Design the enclosure for a two-wire pressure transmitter in an engine room: hosed down, 50 °C air, up to 85 °C inside. Datum is its centre, z up, y towards the cell that carries it.

The cell's neck is 36 mm in diameter from y = 46 to 57 and 40 beyond, with an O-ring 32 x 2 at y = 50 and screw seats 6.2 mm wide above and below at y = 62. Stay short of y = 77. Its lead has a plug of 9.8 x 4.5.

Inside go a round board of 65 mm and a terminal block of 60 x 14 x 14, each with M3 screws 50 apart, in separate rooms. A zero trimmer at x = 19, y = −16, z = 13.5 must be reachable from outside. Each room has a screw cover: M72 x 1.5, 11 long, O-ring 72 x 2. Two M20 x 1.5 cable entries, an earth screw and a data plate are needed. 400 a year.

Two rooms, a neck and two cable entries in one tight shell suit an investment casting. Aluminium A356 keeps it light on the cell's neck.

The body is 82 mm across and 86 high, with a 4 mm partition. The rooms are 68 mm in bore, so the board has 1.5 mm all round and the M72 threads can be cut outside that bore. At the O-ring mouths, 76 mm wide, the wall is still 3 mm. Posts 6 mm high carry board and terminals; a 6 mm hole passes their wires.

The neck socket steps from 36 to 40 mm, so the O-ring passes the screw holes without touching them. Two M6 set screws enter the cell's seats and stop rotation. A 14 mm opening passes the plug.

The cable entries are cored at 17 mm with 1° of draft, which leaves little to cut before tapping. A boss in front has a 6 mm hole in line with the trimmer, and a smaller one takes the earth screw.

CAD program (CadQuery, mm):

```python
"""Electronics housing."""

import math
import cadquery as cq

UP = (0, 0, 1)
RIGHT = (1, 0, 0)
FORE = (0, -1, 0)
AFT = (0, 1, 0)
DRILL_POINT, LEAD_IN = 0.3, 30
M3_PITCH, M3_CORE = 0.5, 2.5


def tapped_m3(at, out, depth):
    """A blind M3 hole that opens toward `out`, tapped to `depth`."""
    end = depth + 2 * M3_PITCH
    rim = [(0, 2), (1.5, 2), (1.5, -depth), (M3_CORE / 2, -depth), (M3_CORE / 2, -end), (0, -end - DRILL_POINT * M3_CORE)]
    tool = cq.Workplane("XZ").polyline(rim).close().revolve(360, (0, 0, 0), (0, 1, 0))
    return cq.Workplane(obj=tool.val().moved(cq.Plane(at, normal=out).location))


def rod(start, way, d, length, taper=0):
    return cq.Workplane(cq.Plane(start, normal=way)).circle(d / 2).extrude(length, taper=taper)


def polar(r, angle, z=0):
    return (r * math.cos(math.radians(angle)), r * math.sin(math.radians(angle)), z)


CELL_SPIGOT_D = 36
HEAD_D = 82
HEAD_H = 86
HEAD_BORE = 68
HEAD_WALL = 4
HEAD_THREAD = 72
WAX_FILLET = 1.5
HEAD_NECK_D, COLLAR_D, COLLAR_FROM, COLLAR_TO, LOCK_Y, LOCK_BOSS_D, LOCK_TOP, SOCKET_FLOOR = 50, 72, 54, 70, 62, 12, 38, 38
CONDUIT_D, CONDUIT_L, CONDUIT_AT = 32, 104, (-23, -13)  # cable entries M20 x 1.5, EN 60423
ENTRY_CORE_D, CORE_DRAFT = 17, 1
ZERO_X, ZERO_Y, ZERO_Z, ZERO_PITCH, ZERO_W = 19, -48, 19, 11, 15
EARTH_Y, EARTH_Z, EARTH_D = -43, -5, 8
POST_X, POST_D, POST_Z, WIRES_AT, GROMMET_D = 25, 9, 8, (-12, -17), 6
CELL_LEAD_Z, CELL_LEAD_D = 10, 14  # passes the cell's plug, JST PHR-4, 9.8 x 4.5
SOCKET_STEP_D, SOCKET_STEP_Y = CELL_SPIGOT_D + 4, 57  # the neck's O-ring clears the screw holes
SOCKET_MOUTH_D = CELL_SPIGOT_D + 1.6
GUIDE_D = 6
GUIDE_AT, GUIDE_SINK = (ZERO_X, ZERO_Y, ZERO_Z - ZERO_PITCH / 2), 1.15
DATA_Z = 20
DATA_SCREWS = (156, 213)
# (diameter, z) of the thread, its relief and the seat at the end
HEAD_IN = [
    (HEAD_THREAD + 1.4, HEAD_H / 2 - 15), (HEAD_THREAD + 1, HEAD_H / 2 - 14.8), (HEAD_THREAD + 1, HEAD_H / 2 - 12),
    (HEAD_THREAD + 0.4, HEAD_H / 2 - 12), (HEAD_THREAD, HEAD_H / 2 - 11.8),
    (HEAD_THREAD, HEAD_H / 2 - 1.75), (HEAD_THREAD + 0.4, HEAD_H / 2 - 1.55),
    (76, HEAD_H / 2 - 1.55), (76, HEAD_H / 2 - 0.2), (76.4, HEAD_H / 2)]

# Body with the neck and its collar
collar = rod((0, COLLAR_FROM, 0), AFT, COLLAR_D, COLLAR_TO - COLLAR_FROM).edges("%CIRCLE").chamfer(1.5)
head = (
    cq.Workplane("XY").circle(HEAD_D / 2).extrude(HEAD_H / 2, both=True)
    .union(rod((0, 0, 0), AFT, HEAD_NECK_D, COLLAR_TO - 1))
    .union(collar)
)
head = (
    head.edges(cq.selectors.BoxSelector((-30, 25, -30), (30, 55, 30), boundingbox=True))
    .edges("not %LINE").fillet(WAX_FILLET)
)

# Conduit necks
head = head.union(rod((-CONDUIT_L / 2, *CONDUIT_AT), RIGHT, CONDUIT_D, CONDUIT_L))
head = (
    head.edges(cq.selectors.BoxSelector((-46, -45, -33), (46, -3, 7), boundingbox=True))
    .edges("not %LINE").fillet(WAX_FILLET)
)

# Bosses
head = (
    head.union(rod((0, LOCK_Y, -LOCK_TOP), UP, LOCK_BOSS_D, 2 * LOCK_TOP))
    .union(rod((0, 0, EARTH_Z), FORE, EARTH_D, -EARTH_Y))
    .union(cq.Workplane("XZ", origin=(ZERO_X, 0, ZERO_Z)).slot2D(ZERO_PITCH + ZERO_W, ZERO_W, 90).extrude(-ZERO_Y))
)
for s in (-1, 1):  # the cable entries are cast hollow
    head = head.cut(rod((s * CONDUIT_L / 2, *CONDUIT_AT), (-s, 0, 0), ENTRY_CORE_D, CONDUIT_L / 2 - 5, CORE_DRAFT))

# The compartment over the partition, with the posts that carry the board. The terminals have its like below.
room = (
    rod((0, 0, HEAD_WALL / 2), UP, HEAD_BORE, HEAD_H)
    .cut(cq.Workplane("XY").pushPoints([(-POST_X, 0), (POST_X, 0)]).circle(POST_D / 2).extrude(POST_Z))
    .edges("<Z").fillet(WAX_FILLET)
)
head = head.cut(room).cut(room.mirror("XY"))

thread = (
    cq.Workplane("XZ")
    .polyline([(0, HEAD_IN[0][1]), *((d / 2, z) for d, z in HEAD_IN), (0, HEAD_IN[-1][1])])
    .close().revolve(360, (0, 0, 0), (0, 1, 0))
)
head = head.cut(thread).cut(thread.mirror("XY"))

# Holes in the posts and the partition
for s in (-1, 1):
    head = head.cut(rod((s * POST_X, 0, -POST_Z), UP, 3, 2 * POST_Z))
head = head.cut(rod((*WIRES_AT, -HEAD_WALL / 2), UP, GROMMET_D, HEAD_WALL))

# Socket for the cell, with a lead-in for the O-ring
lead_in = (SOCKET_MOUTH_D - CELL_SPIGOT_D) / 2 / math.tan(math.radians(LEAD_IN))
socket = (
    cq.Workplane("XY")
    .polyline([
        (0, COLLAR_TO), (SOCKET_STEP_D / 2, COLLAR_TO), (SOCKET_STEP_D / 2, SOCKET_STEP_Y),
        (SOCKET_MOUTH_D / 2, SOCKET_STEP_Y), (CELL_SPIGOT_D / 2, SOCKET_STEP_Y - lead_in),
        (CELL_SPIGOT_D / 2, SOCKET_FLOOR), (0, SOCKET_FLOOR)])
    .close().revolve(360, (0, 0, 0), (0, 1, 0))
)
head = head.cut(socket).cut(rod((0, SOCKET_FLOOR + 2, CELL_LEAD_Z), FORE, CELL_LEAD_D, 8))

# Guide, zero and earth screws
head = (
    head.cut(rod(GUIDE_AT, AFT, GUIDE_D, 23))
    .cut(rod(GUIDE_AT, AFT, 11.6, GUIDE_SINK))
    .cut(tapped_m3((ZERO_X, ZERO_Y, ZERO_Z + ZERO_PITCH / 2), FORE, 6))
    .cut(tapped_m3((0, EARTH_Y, EARTH_Z), FORE, 5.8))
)

# Cable entries and lock screws
for s in (-1, 1):
    entry, inward = (s * CONDUIT_L / 2, *CONDUIT_AT), (-s, 0, 0)
    head = (
        head.cut(rod(entry, inward, 18.5, 16))
        .cut(rod(entry, inward, 20, 13))
        .cut(rod(entry, inward, 24, 1.15))
        .cut(rod((0, LOCK_Y, s * LOCK_TOP), (0, 0, -s), 6, LOCK_TOP - SOCKET_STEP_D / 2 + 1))
    )

for a in DATA_SCREWS:
    head = head.cut(tapped_m3(polar(HEAD_D / 2, a, DATA_Z), polar(1, a), 4.3))

result = head
```
